A robot's 2.4 kg camera turns endlessly on this part, 60 a year, while its cable and plugs pass up through the middle and need a 16 mm opening. Taking the top of the fixed box lid as zero, two ball bearings, 25 x 37 x 7 mm, have their upper faces at 0 and -21 mm with a loose spacer between them. Below them a belt pulley of 25 mm bore fills -28 to -46 mm, with an M4 set screw at -33.5, and an M24 x 1.5 locknut follows down to -52. Above, the camera's base plate rests at +6 mm; it has a 20.2 mm centre hole and M4 threads on a 42 mm circle. The drive gives up to 0.7 Nm, and someone may push the camera with 20 N, 148 mm up. The turning side must not touch the lid.

Both bearing seats, the thread and the bore must share one axis, so they are turned in one chucking from free-cutting steel and blackened.

The seat is 24.98 mm in diameter over its whole length, a sliding fit. The nut draws pulley, inner rings and spacer together against a 28.6 mm shoulder. That shoulder is small enough to touch only the inner ring, so the clamping force bypasses the balls.

A push of 20 N gives about 3 Nm at the upper bearing. On a 25 mm shaft with a 16 mm bore that is roughly 2.4 MPa, so the bore costs no strength that matters.

The 56 mm flange starts 2 mm above the lid and is 4 mm thick. Its four M4 screws are countersunk from below to stay clear of the lid. A 19.9 mm pilot centres the base plate. A milled flat gives the pulley's set screw a seat, so its burr can't jam the pulley when it is taken off.

The part in FreeCAD (millimetres):

```python
"""Spindle."""

import math
import FreeCAD as App
import Part
from FreeCAD import Vector

SPINDLE_CIRCLE = 42
SPINDLE_L = 54
SPINDLE_BORE = 16
YOKE_Z = 6
G6 = -0.02
CLEAR = {2: 2.4, 2.5: 2.9, 3: 3.4, 4: 4.5, 5: 5.5, 6: 6.6, 8: 9}


def polar(r, angle):
    """A place `r` from the axis, at `angle` from -y toward +x."""
    return r * math.sin(math.radians(angle)), -r * math.cos(math.radians(angle))


def circle_of(d, count, first=0):
    return [polar(d / 2, first + 360 * k / count) for k in range(count)]


def turned(profile):
    points = [Vector(r, 0, z) for r, z in profile]
    half = Part.Face(Part.makePolygon(points + points[:1]))
    return half.revolve(Vector(0, 0, 0), Vector(0, 0, 1), 360)


def countersink(m, points, z, depth):
    """Screw holes up from `z`, with their heads at the underside."""
    head, hole = 1.12 * m + 0.02, CLEAR[m] / 2
    tool = turned([(0, 0), (head, 0), (hole, head - hole), (hole, depth), (0, depth)])
    return [tool.translated(Vector(x, y, z)) for x, y in points]


def broken(*points):
    """A half section whose corners (r, z, c) are chamfered by c."""
    out = []
    for k, p in enumerate(points):
        if len(p) == 2:
            out.append(p)
            continue
        for q in (points[k - 1], points[(k + 1) % len(points)]):
            share = p[2] / math.dist(p[:2], q[:2])
            out.append(tuple(round(p[i] + (q[i] - p[i]) * share, 4) for i in (0, 1)))
    return out


SPINDLE = broken(
    (SPINDLE_BORE / 2, -SPINDLE_L, 0.8),
    (12, -SPINDLE_L, 1),
    (12, 7 - SPINDLE_L),
    (10.9, 7 - SPINDLE_L),
    (10.9, 10 - SPINDLE_L),
    (12.5 + G6 / 2, 10 - SPINDLE_L, 0.5),
    (12.5 + G6 / 2, 0),
    (14.3, 0),
    (14.3, 2),
    (28, 2, 0.4),
    (28, YOKE_Z, 0.4),
    (9.95, YOKE_Z),
    (9.95, YOKE_Z + 4, 0.5),
    (SPINDLE_BORE / 2, YOKE_Z + 4, 0.5),
)
SPINDLE_XY = circle_of(SPINDLE_CIRCLE, 4, 45)
SPINDLE_FLAT = (12, -38, -30)  # the flat's distance from the axis, and the heights of its ends


def make_spindle():
    spindle = turned(SPINDLE)
    for screw in countersink(4, SPINDLE_XY, 2, YOKE_Z - 2):
        spindle = spindle.cut(screw)
    x, z0, z1 = SPINDLE_FLAT
    flat = Part.makeBox(20 - x, 20, z1 - z0, Vector(x, -10, z0))
    return spindle.cut(flat).removeSplitter()


result = make_spindle()
Part.show(result)
```
